In flight a hook under the left sill holds down the drone's canopy against 50 N of lift; before the parachute fires it must swing 60 degrees outboard and free it, driven by a servo of 0.65 N m. Seen from the hook's axis, the canopy's toe is 3 mm thick along that axis, has a flat underside 6.5 mm above it and an upper face on a 10 mm radius about it, ends 3 mm outboard and hangs from a shank that begins 4 mm inboard, while the sill's underside is 20 mm above, and a pad of the latch's frame, which begins 5.6 mm outboard, hangs under it down to 17.2 mm. The servo's 25-tooth spline, 5.9 mm across, enters one side by 3.2 mm, and an M3 screw clamps a 6 mm bearing sleeve to the other; heat may lift the toe by 1 mm, and 20 are needed a year.

Lift must not turn the hook, or the servo would have to hold it all flight. The mouth is therefore an arc about the axis, like the toe, and the force passes through the axis. Its radius is 11.5 mm, which leaves 1.5 mm of play for the heat.

The tip reaches 3 mm inboard, so it overlaps the toe by 6 mm and stays 1 mm off the shank. The outside radius is 17 mm and swings clear under the sill, and 1 mm clear of the pad, whose nearest corner is 18.1 mm from the axis.

PA12, printed lying flat, gives the C shape and the stepped bore in one piece, 9 mm thick. At the corner the section is 5.5 x 9 mm, and 50 N on a lever of about 8 mm gives 400 / 45 = 9 MPa, against some 45 for the material. The spline's seat is a plain 6.1 mm bore, and epoxy cast round the waxed spline forms the teeth.

The model, in build123d:

```python
"""Left latch hook."""

import math
from functools import cache
from build123d import *

BOND = 0.2
CLEAR = {2.2: 2.6, 3: 3.4, 4: 4.5, 5: 5.5}  # clearance holes
THIN_SERVO = dict(length=30, width=10, ears=42, ear=1.6, holes=(36, 0), screw=2.2, up=7, down=24, axis=6, collar=(9, 1.2))
SPLINE_D, SPLINE_H, SPLINE_GRIP, SPLINE_FLOOR = 5.9, 3.8, 3.2, 1.8
HOOK_R, HOOK_HUB, HOOK_BACK, HOOK_T = 17, 5.5, 12, 9
TOE_R, TOE_GRIP, TOE_PLAY, TOE_GAP = 10, 6, 1.5, 1  # toe and hook meet on an arc about the axis, so that lift can't turn the hook: radius, overlap, play, room beside it
LATCH_SERVO = Pos(0, 0, SPLINE_GRIP - HOOK_T / 2 - SPLINE_H - THIN_SERVO["collar"][1] - THIN_SERVO["up"]) * Rot(0, 0, 180)
ON_END = (Align.CENTER, Align.CENTER, Align.MIN)


def cos(degrees):
    return math.cos(math.radians(degrees))


@cache
def make_latch_hook():
    """Sits on its servo's spline, and swings outboard to open. Drawn shut: x outboard, y up, z along the axis, with the servo on the -z side."""
    tip, throat, tangent = -TOE_GRIP / 2, TOE_GRIP / 2 + TOE_GAP, HOOK_HUB * cos(45)
    with BuildSketch() as mouth:
        Circle(TOE_R + TOE_PLAY)
        with Locations((throat, 0)):
            Rectangle(2 * HOOK_R, HOOK_R, align=(Align.MAX, Align.MIN), mode=Mode.INTERSECT)
    with BuildPart() as hook:
        with BuildSketch() as outline:
            Polygon((tip, 0), (tangent, -tangent), (HOOK_BACK, HOOK_BACK - 2 * tangent), (HOOK_BACK, 2 * HOOK_R), (tip, 2 * HOOK_R), align=None)
            Circle(HOOK_R, mode=Mode.INTERSECT)
            add(mouth.sketch, mode=Mode.SUBTRACT)
            Circle(HOOK_HUB)
            fillet(outline.vertices().filter_by(lambda v: v.Y > 1), TOE_GAP)
        extrude(amount=HOOK_T / 2, both=True)
        Hole(CLEAR[3] / 2)
        add(LATCH_SERVO * spline_socket(), mode=Mode.SUBTRACT)
    return hook.part


def spline_top(servo):
    return servo["up"] + servo["collar"][1] + SPLINE_H


@cache
def spline_socket():
    """Seat for a thin servo's spline, and the hole for its screw. Epoxy cast round the waxed spline gives it teeth, which are not drawn"""
    with BuildPart() as socket:
        with Locations((0, 0, spline_top(THIN_SERVO) - SPLINE_GRIP)):
            Cylinder((SPLINE_D + BOND) / 2, SPLINE_GRIP, align=ON_END)
            Cylinder(CLEAR[3] / 2, SPLINE_GRIP + SPLINE_FLOOR + 1, align=ON_END)
    return socket.part


result = make_latch_hook()
```
